A bearing in the side wall of a slide's drive block has to be closed against dust and kept under light end load. The bearing sits in a 40 mm through bore, its outer face 7.5 mm below the wall's surface, and the 17 mm shaft ends level with that face. A wave spring, 39 mm outside and 33 mm inside, presses on the outer ring; it gives 100 N when held at 2 mm. The inner ring, 24.4 mm across, turns at up to 600 rpm and must not be touched. Round the bore the wall has four M4 threads, 7.5 mm deep, at ±34 mm along and ±21 mm up. A tray stands 25 mm from the wall. We build 500 a year.

The spring's height sets the one critical size. The bearing lies 7.5 mm deep and the spring wants 2 mm, so a spigot reaches 5.5 mm into the bore.

The spigot is 39.96 mm across, a close sliding fit in 40 mm, with a 0.5 mm chamfer to start it. It is hollowed to 32 mm, which leaves a ring that backs nearly the whole width of the spring and stays well clear of the turning inner ring.

The plate is 82 × 56 mm and just 2 mm thick: four screws share 100 N, so strength does not ask for more, and it barely stands out toward the tray. Plate and spigot are milled in one piece from 6061-T6, spigot side first, so the spigot is square to the face that seats on the wall.

The model, in CadQuery:

```python
"""Bearing cover."""

import cadquery as cq

BODY_W = 85
SIDE_Y = BODY_W / 2
LEAD_IN, FIT = 0.5, 0.04  # chamfer at the spigot's tip; play of the spigot in its bore
CLEAR = {3: 3.4, 4: 4.5, 5: 5.5, 6: 6.6}
NEAR_BEARING_D = 40
NEAR_BEARING_Y = -35
WAVE_ROOM = 2
COVER_L, COVER_H, COVER_T, COVER_R = 82, 56, 2, 4
COVER_HOLES = [(s * 34, t * 21) for s in (-1, 1) for t in (-1, 1)]
COVER_RELIEF_D = 32


def spigot(d, length):
    """A round spigot on the face at y = 0, with a lead-in at its tip."""
    return cq.Workplane("XZ").circle(d / 2).extrude(-length).faces(">Y").chamfer(LEAD_IN)


COVER_SPIGOT = SIDE_Y + NEAR_BEARING_Y - WAVE_ROOM

plate = (
    cq.Workplane("XZ")
    .rect(COVER_L, COVER_H)
    .extrude(COVER_T)
    .edges("|Y")
    .fillet(COVER_R)
    .faces("<Y")
    .workplane()
    .pushPoints(COVER_HOLES)
    .hole(CLEAR[4])
)
ring = (
    spigot(NEAR_BEARING_D - FIT, COVER_SPIGOT)
    .faces(">Y")
    .workplane()
    .hole(COVER_RELIEF_D)
)
cover = plate.union(ring)

result = cover
```
